A welding robot carries its own wire. The spool turns beside the arm's rotating column, and this part joins the two.

Datum: the upper front bolt on the column's milled pad; x forward, z up.
- Pad threads: M8, 12 mm deep, at (0, 0), (−46, 0) and (0, −25).
- Spool axis: 130 mm behind and 179 mm above the datum, square to the pad's plane. The spindle's flange has three M5 screws on a 76 mm circle, one of them straight forward of the axis, put in from the spool's side; a 3 mm plastic housing lies between.
- Load: 17.4 kg with a full spool, its centre about 70 mm out from the bracket.
- The column starts and stops at up to 16 rad/s², with the spool's centre 0.26 m from its axis.
- Spools are changed by hand, roughly.
- 100 a year.

Pad and spindle face the same way, so a flat plate is all it takes: no bends, no welds, and the spool's axis comes out as square as the pad.

The spool's 170 N acts 70 mm out and bends the plate with 12 N m. Just above the bolts the plate is about 130 mm wide, so at 6 mm thick it has 780 mm³ and sees 15 N/mm². Starts and a rough hand may triple that and S235 still doesn't mind. The 6 mm is also the thread for the spindle's M5 screws, tapped straight into the plate.

The outline is drawn round what it serves: a 62 mm radius behind the spindle's flange, tapering to smaller arcs round the three 9 mm bolt holes. It is laser-cut, tapped and zinc-plated.

CAD program (build123d, mm):

```python
"""Spool bracket. x points forward and z up, as in the brief, but the origin lies on the column's axis: the brief's datum is at (-20, 135, 221), and the spool is on the +y side."""

import math
from build123d import *

UP = Location()
TO_Y = Rot(-90, 0, 0)
TO_NY = Rot(90, 0, 0)
CUT = Mode.SUBTRACT
CLEAR = {3: 3.4, 4: 4.5, 5: 5.5, 6: 6.6, 8: 9, 10: 11, 12: 13.5, 16: 18}
SPOOL_AT = (-150, 400)
SPOOL_PAD_Y = 135
SPOOL_PLATE_T = 6
SPOOL_BOLTS, SPINDLE_PCD = ((-20, 221), (-66, 221), (-20, 196)), 76


def listed(at):
    return list(at) if isinstance(at, (list, tuple)) else [at]


def ring(count, pcd, at=UP, start=0):
    return [at * Rot(0, 0, start + 360 * k / count) * Pos(pcd / 2, 0, 0) for k in range(count)]


def raised(places, height):
    return [p * Pos(0, 0, height) for p in listed(places)]


def placed(shape, at, mode):
    with Locations(*listed(at)):
        add(shape, mode=mode)


def rod(d, z0, z1, at=UP, mode=Mode.ADD):
    with Locations(*raised(at, (z0 + z1) / 2)):
        Cylinder(d / 2, abs(z1 - z0), mode=mode)


def prism(sketch, z0, z1, at=UP, mode=Mode.ADD):
    with BuildPart() as solid:
        extrude(Pos(0, 0, z0) * sketch, amount=z1 - z0, dir=(0, 0, 1))
    placed(solid.part, at, mode)


def drilled(places, d, depth):
    rod(d, -depth, 0, places, CUT)


def lobes(circles, less=0):
    """The outline that a belt would take round circles (x, y, radius), counted anticlockwise."""
    circles = [(x, y, r - less) for x, y, r in circles]
    on = lambda c, a: (c[0] + c[2] * math.cos(a), c[1] + c[2] * math.sin(a))
    pairs = list(zip(circles, circles[1:] + circles[:1]))
    normals = [math.atan2(b[1] - a[1], b[0] - a[0]) - math.acos((a[2] - b[2]) / math.dist(a[:2], b[:2])) for a, b in pairs]
    with BuildSketch() as sketch:
        with BuildLine():
            for (a, b), before, after in zip(pairs, normals[-1:] + normals, normals):
                ThreePointArc(on(a, before), on(a, before + (after - before) % math.tau / 2), on(a, after))
                Line(on(a, after), on(b, after))
        make_face()
    return sketch.sketch


SPOOL_SEATS = [Pos(x, SPOOL_PAD_Y, z) * TO_Y for x, z in SPOOL_BOLTS]
SPOOL_FACE = Pos(SPOOL_AT[0], SPOOL_PAD_Y + SPOOL_PLATE_T, SPOOL_AT[1]) * TO_Y

with BuildPart() as plate:
    prism(lobes([(*SPOOL_AT, 62), (-96, 232, 24), (-62, 200, 16), (-16, 198, 15), (-8, 250, 22)]), -SPOOL_PAD_Y - SPOOL_PLATE_T, -SPOOL_PAD_Y, TO_NY)
    rod(CLEAR[8], 0, SPOOL_PLATE_T, SPOOL_SEATS, CUT)
    drilled(ring(3, SPINDLE_PCD, SPOOL_FACE), 5, SPOOL_PLATE_T)

result = plate.part
```
